- Pull-out dustbin at the rear of a robot vacuum: 350 ml and 0.15 kg of dust, with the suction blower beside it. The user must see the dust. It will be dropped now and then.
- Datum: floor under the robot's centre; x right, y forward, z up, mm.
- Bay half widths at y −56, −92 and −121: 100, 101.7 and 122.9 up to a ledge at z 24; above it 102.3, 104 and 125.9. Belly at z 10, rim radius 161.
- A separate top closes it at z 66; its basin hangs to z 57, over x −86 to 86, y −133 to −59; the filter's well hangs from that to z 44.5, over x −14 to 81, y −124 to −62.
- Front door: seals round x −17 to 85.5, z 17.5 to 56; turns on 2 mm pins at y −53.9, z 11.5.
- Blower: 72 across at −59,−96, on a rubber ring at z 34; blows rearward. Its contact plate, with a body of 12 x 5, snaps into the front wall at x −85, z 30.
- Latch: 37 wide, slides upright at the rear centre, behind y −138.4.
- 50,000 a year.

Seeing the dust and surviving drops both point to PC, smoked so that scratches show less. The wall is 2.2 mm.

A curved partition divides the bin: blower on the left, dust on the right under the filter. The sides step out by 2.1 mm just above the bay's ledge, so the bin slides on the ledge and gains width over it.

The doorway's sill stands above the floor, and dirt would stay behind it. A ramp leads up to the sill, cored from below to thin ribs so that it does not sink. Two knuckles at the foot of the front wall take the door's pins, and jambs beside the doorway give its catches something to snap behind.

A ring wall carries the blower's rubber mount at z 34. The left rear grille lets the air out; the right one matches it but is blind, since dust lies behind it. One rear slide forms both grilles, a front slide the doorway, and two side pins the knuckles.

CAD program (CadQuery, mm):

```python
"""Bin body."""

from math import atan2, cos, degrees, dist, radians, sin, tan
import cadquery as cq

SIDES = (1, -1)
DRAFT = 1
TALL = 0.6
CORNER = 1  # radius between thin walls, inside
PILOT = 1.6
SHELL_R = 161
BELLY, HEIGHT = 10, 75
SPLIT = 24
FLAT_R, RIM_Z = 135, 19  # the belly is flat to here, and rises to the rim
RISE = (RIM_Z - BELLY) / (SHELL_R - FLAT_R)
PIN_D = 2
LEAD_IN = 0.3
BIN_SIDE, BIN_R, BIN_TOP, BIN_WALL, BIN_LEDGE = ((99.3, -56.5), (101, -92), (122, -121)), 160.8, 66, 2.2, 2.5
BIN_FRONT = BIN_SIDE[0][1]
BIN_POSTS, BIN_POST_TOP = ((94, -67.5), (106.5, -110.5), (39.5, -148)), 63.4
PARTITION = ((-30, -57), (-19, -72), (-15.6, -92), (-20, -116), (-20, -BIN_R))
PARTITION_RIBS = ((-25.5, -63), (-17.8, -79), (-15.8, -93), (-18.3, -107), (-20, -121))
BASIN, BASIN_Z = (84, -61, -124, -131), 57  # half width, front, rear corners and rear point
DOORWAY = (-17, 85.5, 17.5, 56)
DOOR_HINGE = (-53.9, 11.5)
KNUCKLE_X, KNUCKLE_R, LUG_X, DOOR_PIN = (51.5, 65.5), 2.3, (65.8, 71.8), 16
JAMB_Y = -65
CATCH_Z = (45, 51)
SILL_RIBS, SILL_PITCH, BIN_PIP = 10, 9.9, (0, -101)
FAN_AT = (-59, -96)
FAN_Z = (36, 55)
CONTACT_AT = (-85, 30)  # x and z
LATCH_W = 37
LATCH_Y = -138.4
LATCH_POST = (0, -148.5)
LATCH_ROOF = 26
GRILLE_Z, GRILLE_X, GRILLE_SLOT = range(33, 59, 5), (32, 100), (14, 2.4)


def polar(r, angle, about=(0, 0)):
    return about[0] + r * cos(radians(angle)), about[1] + r * sin(radians(angle))


def heading(a, b):
    return degrees(atan2(b[1] - a[1], b[0] - a[0]))


def lean(height, draft=DRAFT):
    return abs(height) * tan(radians(draft))


def both(*places):
    """Each place and its mirror image across the robot's centre line."""
    return [(side * x, y) for x, y in places for side in SIDES]


def rect(x0, x1, y0, y1, r=0):
    corners = [(x0, y0), (x1, y0), (x1, y1), (x0, y1)]
    return [(*c, r) for c in corners] if r else corners


def centred(w, h, at=(0, 0)):
    return rect(at[0] - w / 2, at[0] + w / 2, at[1] - h / 2, at[1] + h / 2)


def bar(a, b, width):
    """A straight strip from a to b."""
    way, half = heading(a, b), width / 2
    return [polar(half, way - 90, a), polar(half, way - 90, b), polar(half, way + 90, b), polar(half, way + 90, a)]


def spread(corners, out):
    """Counterclockwise corners with the sides between them moved out by out."""
    corners, moved = list(corners), []
    for a, b, c in zip(corners[-1:] + corners[:-1], corners, corners[1:] + corners[:1]):
        turn = (heading(b, c) - heading(a, b) + 180) % 360 - 180
        place = polar(out / cos(radians(turn / 2)), heading(a, b) + turn / 2 - 90, b)
        moved.append((*place, *[r + out for r in b[2:]]))
    return moved


def polygon(points):
    return cq.Face.makeFromWires(cq.Wire.makePolygon([cq.Vector(*p) for p in points], close=True))


def outline(*corners):
    """A closed outline through (x, y) corners; (x, y, r) is a rounded corner."""
    face = polygon([c[:2] for c in corners])
    for x, y, r in (c for c in corners if len(c) > 2):
        corner = min(face.Vertices(), key=lambda v: dist(v.toTuple()[:2], (x, y)))
        face = face.fillet2D(r, [corner])
    return face


def prism(corners, z0, z1, draft=0, on="XY"):
    """The sketch lies at z0 and is drawn to z1; a positive draft narrows it on the way."""
    if draft and all(len(c) == 2 for c in corners):  # sharp corners stay sharp
        near = [(x, y, z0) for x, y in corners]
        far = [(x, y, z1) for x, y in spread(corners, -lean(z1 - z0, draft))]
        walls = zip(near, near[1:] + near[:1], far[1:] + far[:1], far)
        solid = cq.Solid.makeSolid(cq.Shell.makeShell([polygon(ring) for ring in (near, far, *walls)]))
    else:
        face = outline(*corners).translate(cq.Vector(0, 0, z0))
        solid = cq.Solid.extrudeLinear(face, cq.Vector(0, 0, z1 - z0), draft)
    return cq.Workplane(obj=solid.moved(cq.Location(cq.Plane.named(on))))


def peg(d, z0, z1, at, draft):
    """A cone of diameter d at z0 that narrows toward z1."""
    h, way = abs(z1 - z0), 1 if z1 > z0 else -1
    return cq.Workplane(obj=cq.Solid.makeCone(d / 2, d / 2 - lean(h, draft), h, cq.Vector(*at, z0), cq.Vector(0, 0, way)))


def spun(*profile, at=(0, 0), arc=(-90, 270), on="XY"):
    """An (r, z) profile revolved about the upright through at."""
    face = outline(*profile).moved(cq.Location(cq.Plane.named("XZ")))
    foot, up = cq.Vector(0, 0, 0), cq.Vector(0, 0, 1)
    solid = cq.Solid.revolve(face, arc[1] - arc[0], foot, up).rotate(foot, up, arc[0]).translate(cq.Vector(*at, 0))
    return cq.Workplane(obj=solid.moved(cq.Location(cq.Plane.named(on))))


def block(x0, x1, y0, y1, z0, z1):
    return cq.Workplane().box(x1 - x0, y1 - y0, z1 - z0, centered=False).translate((x0, y0, z0))


def is_level(edge, z):
    """Whether the edge lies at the height z."""
    bounds = edge.BoundingBox()
    return abs(bounds.zmin - z) < 0.005 and abs(bounds.zmax - z) < 0.005


def kinks(core):
    """The edges where two faces meet at a sharp angle."""
    sharp = []
    for edge in core.Edges():
        normals = [face.normalAt(edge.positionAt(0.5)) for face in edge.ancestors(core, "Face").Faces()]
        if degrees(normals[0].getAngle(normals[-1])) > 60:
            sharp.append(edge)
    return sharp


def sided(corners, side):
    return [(side * c[0], *c[1:]) for c in corners]


def bin_outline(out=0, front=BIN_FRONT):
    """The bin in plan, its sides moved out by out; the round back is cut by the rim."""
    (x0, _), (x1, y1), (x2, y2) = BIN_SIDE
    right = [(x0 + out, front), (x1 + out, y1 + out * 0.3), (x2 + out * 1.25, y2), (x2 + out * 1.25, -175)]
    return [*sided(right, -1), *right[::-1]]


def bin_drum(inset, top=BIN_TOP):
    """The bin's back and its floor, which follows the belly."""
    r = BIN_R - inset
    foot = r - lean(BIN_TOP - RIM_Z, TALL)
    return spun((0, BELLY + inset), (FLAT_R - inset * 0.2, BELLY + inset), (foot, BELLY + inset + RISE * (foot - FLAT_R), max(3 - inset, 1.5)), (r, BIN_TOP), (r, top + 0.1), (0, top + 0.1), arc=(185, 355))


def bin_body(inset):
    """The bin's outside, or with inset the room in it. Its sides step out, and slide on the chassis."""
    top = BIN_TOP + bool(inset)
    upper = prism(bin_outline(BIN_LEDGE - inset, BIN_FRONT - inset + (not inset)), top, BELLY - 1, TALL).intersect(block(-150, 150, -180, BIN_FRONT, 0, HEIGHT))
    steps = block(-150, 150, -180, -40, 0, SPLIT + 0.05 + inset).cut(prism(bin_outline(-inset, -45), SPLIT + 3, -1, TALL))
    return upper.cut(steps).intersect(bin_drum(inset, top + 1))


def grille_slots():
    """Staggered slots; the middle rows reach furthest."""
    (x0, x1), (length, high) = GRILLE_X, GRILLE_SLOT
    slots = cq.Workplane("XZ", origin=(0, -100, 0))
    for row, z in enumerate(GRILLE_Z):
        short = (4, 1.5, 0, 0, 1.5, 4)[row]
        cuts = [x0 + short, *[x0 + (length + 3) * (k + 1 - row % 2 / 2) for k in range(3 + row % 2)], x1 - short]
        for a, b in zip(cuts, cuts[1:]):
            if b - a > 6:
                slots = slots.pushPoints([((a + b) / 2, z)]).slot2D(b - a - 2.4, high)
    return slots.extrude(75)


def sill_pockets():
    """They core out the ramp up to the doorway's sill, and leave its ribs."""
    y, z = BIN_FRONT - 1.9, DOORWAY[2] - 2.9
    wedge = prism([(y, BELLY - 1), (y - 0.1, z), (y - 0.9, z), (y - 8.9, BELLY - 1)], -100, 100, on="YZ")
    pockets = cq.Workplane()
    for k in range(SILL_RIBS):
        at = (DOORWAY[0] + 1.75 + SILL_PITCH * (k + 0.5), y)
        pockets.add(wedge.intersect(prism(centred(SILL_PITCH - 1.2, 30, at), BELLY - 1, z + 1, DRAFT)))
    return pockets


def knuckle_core(side):
    """The blind bore in which a door pin turns."""
    r, mouth, floor = PIN_D / 2 + 0.05, KNUCKLE_X[1], LUG_X[1] - DOOR_PIN - 0.3
    return spun(*[(radius, side * x) for radius, x in ((0, floor), (r, floor), (r + 0.1, mouth - LEAD_IN), (r + LEAD_IN, mouth), (0, mouth))], at=DOOR_HINGE, on="YZ")


def latch_well():
    x, y = LATCH_W / 2 + 0.3, LATCH_POST[1]
    return prism(rect(-x, x, y - 8.3, y + 9.5, 1), 5, LATCH_ROOF, TALL).faces(">Z").edges().fillet(CORNER / 2)


def latch_pocket():
    x = LATCH_W / 2 + 0.3
    room = prism(rect(-x, x, -170, LATCH_Y + 0.3), LATCH_ROOF + 2, BIN_TOP + 1, -TALL)
    return room.edges("not(>Z)").fillet(CORNER / 2)  # the latch runs too close for a larger radius


def basin_corners(out):
    half, front, rear, point = BASIN
    right = [(half + out, front + out, 5 + out), (half + out, rear - 0.9 * out, 6 + out)]
    return [*sided(right, -1), (0, point - out), *right[::-1]]


def partition_wall(z0, z1, radius=8):
    """The wall between the two rooms, straight pieces and bends in turn."""
    foot, tip = 1.2, 1.2 - lean(z1 - z0, TALL)

    def section(at, way):
        plane = cq.Plane(origin=(*at, 0), xDir=(*polar(1, way + 90), 0), normal=(*polar(1, way), 0))
        return cq.Workplane(plane).polyline([(-foot, z0), (foot, z0), (tip, z1), (-tip, z1)]).close()

    pieces, start = [], PARTITION[0]
    for a, b, c in zip(PARTITION, PARTITION[1:], PARTITION[2:]):
        way = heading(a, b)
        turn = heading(b, c) - way
        short = radius * tan(radians(abs(turn) / 2))
        bend, centre = polar(-short, way, b), radius if turn > 0 else -radius
        pieces.append(section(start, way).extrude(dist(start, bend)))
        pieces.append(section(bend, way).revolve(abs(turn), (centre, 0), (centre, centre)))
        start = polar(short, way + turn, b)
    wall = section(start, heading(start, PARTITION[-1])).extrude(dist(start, PARTITION[-1]))
    for piece in reversed(pieces):
        wall = wall.union(piece)
    return wall


def bin_chambers():
    """The rooms for the dust and for the blower, either side of the partition, with their corners rounded."""
    x, top = LATCH_W / 2 + 2.6, BIN_TOP + 1
    latch_box = prism(rect(PARTITION[-1][0] - 0.6, x, -170, LATCH_Y + 2.6), 5, top + 1, TALL)
    rooms = []
    for room in bin_body(BIN_WALL).cut(partition_wall(5, top + 1)).cut(latch_box).solids().vals():
        edges = [e for e in kinks(room) if not is_level(e, top) and not is_level(e, SPLIT + 0.05 + BIN_WALL)]
        rooms.append(cq.Workplane(obj=room).newObject(edges).fillet(CORNER))
    return rooms


floor, seat_z = BELLY + BIN_WALL, FAN_Z[0] - 2
ribs = cq.Workplane()
for at in PARTITION_RIBS:
    ribs.add(prism(bar(at, polar(3.6, heading(at, FAN_AT), at), 1.4), 5, FAN_Z[0] - 3, TALL))
ribs.add(prism(centred(2, 6, (FAN_AT[0] + 13.6, FAN_AT[1] - 38)), 5, FAN_Z[0] + 8, TALL))  # keeps the blower from turning
ribs.add(spun((26.5, 5), (31.7, 5), (31.7, floor), (30.2, floor, CORNER), (29.9, seat_z), (28.3, seat_z), (28, floor, CORNER), (26.5, floor), at=FAN_AT, arc=(-65, 240)))
x0, x1, sill, _ = DOORWAY  # the jambs that the door's catches snap behind, and a ramp by which dirt slides over the sill
for edge in (x0 - 0.2, x1 + 0.2):
    ribs.add(prism(rect(edge - 1.8, edge + 1.8, JAMB_Y, BIN_FRONT - 0.5), CATCH_Z[1] + 1.5, 5, -TALL))
ribs.add(prism([(BIN_FRONT, BELLY), (BIN_FRONT, sill), (BIN_FRONT - 3, sill), (BIN_FRONT - 13.7, BELLY)], x0 - 1, x1 + 1, on="YZ"))
for at in both(*BIN_POSTS):
    way = 0 if abs(at[1]) < 90 else heading((0, 0), (abs(at[0]), at[1]))
    toward = polar(9, way, (abs(at[0]), at[1]))
    ribs.add(peg(4.1, BIN_POST_TOP, 5, at, -0.5))
    ribs.add(prism(bar(at, (toward[0] * (1 if at[0] > 0 else -1), toward[1]), 2.1), 5, BIN_POST_TOP, 0.5))

body = bin_body(0)
for room in bin_chambers():
    body = body.cut(room.cut(ribs))

# clear of the top's basin and its root
body = body.cut(prism(basin_corners(2.1), BIN_TOP + 1, BASIN_Z, DRAFT))
body = body.cut(prism(spread(basin_corners(2.1), CORNER + 1), BIN_TOP + 1, BIN_TOP - CORNER, 45))

body = body.cut(latch_pocket()).cut(latch_well())
body = body.cut(cq.Workplane(origin=(*LATCH_POST, LATCH_ROOF - 1)).circle(6.4 / 2).extrude(4))

# The left grille lets the blower's air out; the right one, which backs on the dust chamber, is blind.
slots = grille_slots()
body = body.cut(slots.cut(cq.Workplane().circle(BIN_R - 1.2).extrude(HEIGHT)))
body = body.cut(slots.mirror("YZ").cut(cq.Workplane().circle(BIN_R - BIN_WALL - 1).extrude(HEIGHT)))

# The doorway, and the window for the contact plate.
body = body.cut(prism(rect(*DOORWAY, 3), -BIN_FRONT - 1, -JAMB_Y + 1.5, TALL, "XZ"))
body = body.cut(prism(centred(12.1, 5.1, CONTACT_AT), 30, -BIN_FRONT + BIN_WALL + 1, on="XZ"))

# Cored holes for thread-forming screws, with a lead-in at the mouth
r, taper, mouth = PILOT / 2, 0.15, BIN_POST_TOP
for at in both(*BIN_POSTS):
    body = body.cut(spun((0, mouth), (r + 0.3, mouth), (r + taper / 3, mouth - 0.3), (r - taper * 2 / 3, mouth - 9), (0, mouth - 9), at=at))

body = body.cut(sill_pockets())
body = body.cut(prism(rect(-30.5, 30.5, -156, LATCH_Y + 2, 6), 5, RIM_Z + 1).cut(bin_drum(0.6)))  # the recess round the latch's foot

(y, z), r = DOOR_HINGE, KNUCKLE_R
body = body.union(peg(4.4, z - r, BELLY + 1, BIN_PIP, -DRAFT))  # the gate's pip, level with the knuckles
knuckle = [(BIN_FRONT - 1.5, z - r), (y + r, z - r, r - 0.1), (y + r, z + r, r - 0.1), (BIN_FRONT - 1.5, z + r)]
for side in SIDES:
    body = body.union(prism(knuckle, side * KNUCKLE_X[0], side * KNUCKLE_X[1], on="YZ"))
    body = body.cut(knuckle_core(side))

result = body
```
